- Lines up a dividing head and its tailstock with one T-slot of a milling table, so that their centres share a line. Each foot has two: 6,000 a year.
- Table slot: 16 mm wide, open upward.
- Keyway in each foot: 16 mm wide, 4 mm deep, running the foot's full length. At each tenon's place its roof has an M5 thread, 8.5 mm deep.
- The two places are 69 mm apart under the head and 64 mm apart under the tailstock.
- It should reach about 4 mm into the table slot and must drop in by hand.
- Nothing may stand below its underside.
- Worst load: 500 N sideways on one tenon, if the table bolts slip.
- Wet with coolant; chips lie in the slot.

Alignment comes from the fit in the slot and from the length between the tenons' outer ends. At 15.98 mm wide there is 0.02 mm of play in a 16 mm slot. Over the tailstock's 64 + 20 = 84 mm that is 0.02/84 rad, or 0.8 minutes of arc at each fit.

The block is 20 mm long and 8 mm high: half sits in the keyway and half in the table. If 500 N came on one side, the flat part of the flank would see 500/(18 × 3.5) = 8 MPa, which is little for C45.

It is milled from bar and blackened. The corners are rounded to 1 mm, and the lower edges have a 0.5 mm chamfer to lead it into the slot.

One M5 cap screw holds it from below. The counterbore is 5.2 mm deep, so the 5 mm head stays inside, and 2.8 mm of steel is left under it.

The model, in CadQuery:

```python
"""Tenon."""

import cadquery as cq

SLOT = 16
TENON = (SLOT - 0.02, 20, 8)
TENON_HOLE = (5.5, 9.5, 5.2)  # diameter, head diameter, head depth

tenon = (
    cq.Workplane("XY")
    .box(*TENON, centered=(True, True, False))
    .edges("|Z")
    .fillet(1)
    .faces("<Z")
    .edges()
    .chamfer(0.5)
    .faces("<Z")
    .workplane(origin=(0, 0, 0))
    .cboreHole(*TENON_HOLE)
)

result = tenon
```
